Eight M6 screws clamp the thin-walled output cup of a strain wave gear to a hub. Their heads must not dig into the cup's boss. One piece is to lie under all eight heads; 30 are needed a year.

- Boss: flat face, 64 mm outside, 32 mm bore, 8.5 mm thick. The screws sit on a 50 mm circle at 22.5 degrees and every 45 degrees on. Heads are 10 mm wide and 6 mm high.
- Four spring pins share that circle at 0, 90, 180 and 270 degrees. They end 0.5 mm below the boss's face and must not creep out.
- The gear's fast-turning input ends 20 mm from the boss's face. A screw head 13 mm wide on the axis reaches 11 mm into that gap.
- Joint torque: 530 N m at peak, partly taken by the pins; each screw is tightened to about 17 kN.
- The piece runs in grease.

17 kN under a 10 mm head with a 6.6 mm hole is 384 MPa. The washer takes that pressure and passes it on over a larger area. At 3 mm thick, the load spreads to a circle of about 13.5 mm, which brings the boss down to roughly 156 MPa.

C45 stands the pressure under the heads with more margin than mild steel. The part is flat, so it is laser-cut, then tumbled to take off the burrs and blackened. Loose burrs would end up in the gear's grease.

Outside and bore follow the boss, 64 and 32 mm, so the whole face is covered and the screw on the axis stays clear. There are eight 6.6 mm holes and none over the pins: the plain metal there keeps them in.

Washer and heads together stand 9 mm high, which leaves 11 mm to the turning input.

CAD program (build123d, mm):

```python
"""Cup washer."""

import math
from collections import namedtuple
from build123d import *

DOWN = (0, 0, -1)
HIGH = (Align.CENTER, Align.CENTER, Align.MAX)


def circle(diameter, angles, z):
    """Points on a bolt circle, at the given angles or evenly spaced by their count."""
    angles = [360 / angles * (k + 0.5) for k in range(angles)] if isinstance(angles, int) else angles
    return [(diameter / 2 * math.cos(math.radians(a)), diameter / 2 * math.sin(math.radians(a)), z) for a in angles]


CLEAR = {3: 3.2, 4: 4.5, 5: 5.5, 6: 6.6, 8: 9, 10: 11, 12: 13.5, 16: 17.5}
SPOTFACE = {5: 10, 6: 11, 8: 15, 10: 18, 16: 34}
LEAD_IN = 0.5
REAM_STOCK = 0.15
WAVE_BOSS = 64
WAVE_BORE = 32
WAVE_BOSS_PCD = 50
CUP_WASHER_T = 3
Holes = namedtuple("Holes", "kind size at out depth sink pitch blind", defaults=(0, None, False))


def clear(size, at, out, depth):
    return Holes("clear", size, at, out, depth)


def width_of(holes):
    return CLEAR[holes.size] if holes.kind in ("clear", "sunk") else holes.size


def pilot_depth(holes):
    return holes.depth + 3 * (holes.pitch or 0)


def drill(table):
    """Cuts a table of holes into the part that is being built."""
    for holes in table.values():
        radius = width_of(holes) / 2
        with Locations(*[Plane(point, z_dir=holes.out).location for point in holes.at]):
            Cylinder(radius, holes.depth, align=HIGH, mode=Mode.SUBTRACT)
            if holes.sink:
                Cylinder(SPOTFACE[holes.size] / 2, holes.sink, align=HIGH, mode=Mode.SUBTRACT)
            if holes.kind == "tap" and holes.blind:
                Cylinder(radius - holes.pitch / 2, pilot_depth(holes), align=HIGH, mode=Mode.SUBTRACT)
            if holes.kind == "ream" and holes.blind:
                with Locations((0, 0, -holes.depth)):  # the drill's point
                    Cone(0, radius - REAM_STOCK, 0.6 * (radius - REAM_STOCK), align=HIGH, mode=Mode.SUBTRACT)
            if holes.kind in ("ream", "bore"):
                Cone(radius - 1, radius + LEAD_IN, 1 + LEAD_IN, align=HIGH, mode=Mode.SUBTRACT)


CUP_WASHER_HOLES = {"screw": clear(6, circle(WAVE_BOSS_PCD, 8, -CUP_WASHER_T), DOWN, CUP_WASHER_T)}

with BuildPart() as washer:  # spreads the screws' load over the flexspline's boss
    with BuildSketch():
        Circle(WAVE_BOSS / 2)
        Circle(WAVE_BORE / 2, mode=Mode.SUBTRACT)
    extrude(amount=-CUP_WASHER_T)
    drill(CUP_WASHER_HOLES)

result = washer.part
```
